Where a tool changer's sliding arm shaft leaves the gearbox, this ring keeps the rod seal in place, carries a wiper against chips and coolant, and gives the arm's lock pins a flat face to press on, 85 to 105 mm across. The datum is the end face of the gearbox's front cap, which is 81.96 mm across and has four M5 threads on a 71 mm circle and a 60 mm recess, 8 mm deep, with the seal in it; the shaft is 49.96 mm, the press-in wiper is 50 x 58 mm with a 5 mm case and an 8 mm lip, and with the shaft home the arm begins 15 mm beyond the datum. The yearly quantity is 300.

Only 15 mm lies between cap and arm, so the ring stands 13 mm proud of the cap and overlaps it by 2 mm. That overlap is an 82 mm recess, which centres the ring on the cap.

Inside, a 4 mm land bored to 50.6 mm covers the seal and clears the shaft by 0.3 mm. In front of it a 58 mm seat, 9 mm deep, takes the wiper with its whole lip below the face.

The outside is 110 mm, which gives the lock pins their flat ring with a little to spare. The four M5 heads are sunk 5.2 mm and lie inside that ring, so no pin can meet one. C45 resists the pins' marks better than a soft steel; the part is turned from bar and blackened.

The part in FreeCAD (millimetres):

```python
"""Collar. Keeps the rod seal in and carries the wiper; the arm's lock pins bear on it.

z = 0 is the face toward the arm, and z runs toward the gearbox; the cap's end face, the datum, lies at z = 13."""

import FreeCAD as App
import Part
from FreeCAD import Vector
from math import cos, radians, sin


def bolt_circle(d, count, start=0):
    return [(d / 2 * cos(a), d / 2 * sin(a)) for a in (radians(start + 360 * k / count) for k in range(count))]


def long(steps):
    """Turned pieces are lists of steps (diameter, length), from z = 0 up."""
    return sum(length for _, length in steps)


CLEAR = {5: 5.5, 6: 6.6, 8: 9}  # ISO 273 holes
SINK = {5: (9.5, 5.2), 6: (11, 6.5), 8: (14, 8.5)}  # counterbores for ISO 4762 heads
EDGE = 0.5
COLLAR, COLLAR_BORE = [(110, 15)], [(58, 9), (50.6, 4), (82, 2)]
COLLAR_BOLTS = bolt_circle(71, 4, 45)


def outline(steps, bore=False, edge=EDGE):
    """Corners (r, z) of a stepped shaft or bore, its outside edges chamfered."""
    side, z, corners = -1 if bore else 1, 0, []
    for k, (d, length) in enumerate(steps):
        before, after = [n not in range(len(steps)) or side * (d - steps[n][0]) > 2.4 * edge for n in (k - 1, k + 1)]
        corners += [(d / 2 - side * edge, z), (d / 2, z + edge)] if before else [(d / 2, z)]
        z += length
        corners += [(d / 2, z - edge), (d / 2 - side * edge, z)] if after else [(d / 2, z)]
    return corners


def turned(steps, bore):
    corners = outline(steps) + outline(bore, bore=True)[::-1]
    points = [Vector(r, 0, z) for r, z in corners]
    half = Part.Face(Part.makePolygon(points + points[:1]))
    return half.revolve(Vector(0, 0, 0), Vector(0, 0, 1), 360)


def bored(x, y, d, depth):
    return Part.makeCylinder(d / 2, depth, Vector(x, y, 0))


def sunk(x, y, d, depth):
    return bored(x, y, CLEAR[d], depth).fuse(bored(x, y, *SINK[d]))


collar = turned(COLLAR, COLLAR_BORE)
for x, y in COLLAR_BOLTS:
    collar = collar.cut(sunk(x, y, 5, long(COLLAR)))

result = collar.removeSplitter()
Part.show(result)
```
